A drone's motor pod is held on the end of a 40 mm carbon arm tube by a clamp whose lower half belongs to the pod, and this part is the removable upper half. From the rotor's axis, the tube ends at 52 mm and the pod's seat runs inward to 102 mm, with tapped M4 holes at 66 and 93 mm, 28 mm to either side, in lugs whose tops lie level with the tube's axis; the pod's deck, 8 mm above that axis, reaches out to 49 mm and must stay clear, as must the motor's spinning bell, 44 mm in radius, which starts 11 mm above the axis. The rotor lifts with up to 147 N, the aircraft works in rain and spray, and 4,000 are needed a year.

Lift at the rotor levers the pod about the tube's end, so this cap presses on the tube at its inner edge with about 147 × 52 / 50 = 153 N. That is light beside the screws' own pull, reckoned below, and at 4,000 a year a die casting in A380 gives the saddle and lugs in one shot. Paint protects it.

The saddle has a 20 mm radius and a 3 mm wall. The cap's underside stops 0.6 mm above the pod's lugs, so the four screws pull on the tube and not metal against metal. The lugs reach 6 mm above the axis and are drilled 4.5 mm for the M4 screws. At 1 N m a screw pulls with about 1,250 N, 5 mm from the saddle, and bends its lug, 11 mm wide and 5.4 mm thick, with 1,250 × 5 / 53 = 118 MPa; A380 yields at about 160 MPa. The 2 N m usual for a stainless M4 would double that and bend the lugs, so the screws must be tightened to no more than 1 N m above the thread's own drag.

A short end wall covers the tube's mouth above the deck and is relieved to clear it by 0.4 mm. Its outer face passes the bell at about 2.5 mm. It sheds spray but does not seal: a slit 1.2 mm wide stays open on either side, in front of the deck's edge, so the motor's lead, which runs through the tube, needs its own seals where it enters the pod and the aircraft's body. Two slots, about 21.5 × 5.5 mm inside and 21 × 5 mm outside, open the top of the saddle. The outside has 1.5 to 2° of draft so that the casting leaves its die.

The model, in OpenSCAD:

```openscad
// Clamp cap.

$fn = 192;

eps = 0.01;
CLEAR_4 = 4.5;  // clearance hole for an M4 screw
ARM_D = 40;
DECK_Z = 8;
NECK_X = -49.3;
CLAMP_END = -102;
CLAMP_R = 23;
CLAMP_GAP = 0.6;
LUG_T = 6;
SEAT_DRAFT = 0.035;
CLAMP_SCREWS = [for (x = [-93, -66], y = [28, -28]) [x, y]];
CAP_WINDOW = [22, 6];
CAP_WINDOW_Y = 7;
PEG_X = -79.5;

// A profile in x and z, extruded across the clamp.
module across(points) {
    rotate([90, 0, 0])
        linear_extrude(80, center = true)
            polygon(points);
}

// A slot along x that narrows upwards; spacing is between its end centres.
module tapered_slot(spacing, d, h, taper) {
    hull()
        for (s = [-1, 1])
            translate([s * spacing / 2, 0, 0])
                cylinder(h = h, r1 = d / 2, r2 = d / 2 - h * tan(taper));
}

// The upper half of the tube clamp with its four lugs, from height base up, and solid.
module clamp_half(base) {
    h = 30;
    inset = h * tan(1.5);
    intersection() {
        translate([CLAMP_END - 1, 0, 0])
            rotate([0, 90, 0])
                cylinder(h = NECK_X + 3 - CLAMP_END + 2, r = CLAMP_R);
        across([
            [CLAMP_END, base],
            [NECK_X + 3, base],
            [NECK_X + 3 - inset, base + h],
            [CLAMP_END + inset, base + h]
        ]);
    }
    for (p = CLAMP_SCREWS)
        if (p[1] > 0)
            translate([p[0], 0, base])
                rotate([0, 0, 90])
                    tapered_slot(2 * p[1], 11, LUG_T - base, 2);
}

module clamp_seat() {
    h = ARM_D / 2 + 1;
    intersection() {
        translate([NECK_X - 90, 0, 0])
            rotate([0, 90, 0])
                cylinder(h = 91, d = ARM_D);
        across([
            [NECK_X - 89, -h],
            [NECK_X - SEAT_DRAFT * h, -h],
            [NECK_X, 0],
            [NECK_X - SEAT_DRAFT * h, h],
            [NECK_X - 89, h]
        ]);
    }
}

module deck_relief() {
    h = DECK_Z + 0.4;
    across([
        [NECK_X - 1.2, 0],
        [0, 0],
        [0, h],
        [NECK_X - 1.2 + h * tan(2), h]
    ]);
}

module cap_windows() {
    for (y = [CAP_WINDOW_Y, -CAP_WINDOW_Y])
        translate([PEG_X, y, ARM_D / 2 - 4])
            tapered_slot(CAP_WINDOW[0] - CAP_WINDOW[1], CAP_WINDOW[1], 8, 5);
}

machined = true;

difference() {
    clamp_half(CLAMP_GAP);
    clamp_seat();
    deck_relief();
    cap_windows();
    if (machined)
        for (p = CLAMP_SCREWS)
            translate([p[0], p[1], 0])
                cylinder(h = LUG_T + eps, d = CLEAR_4);
}
```
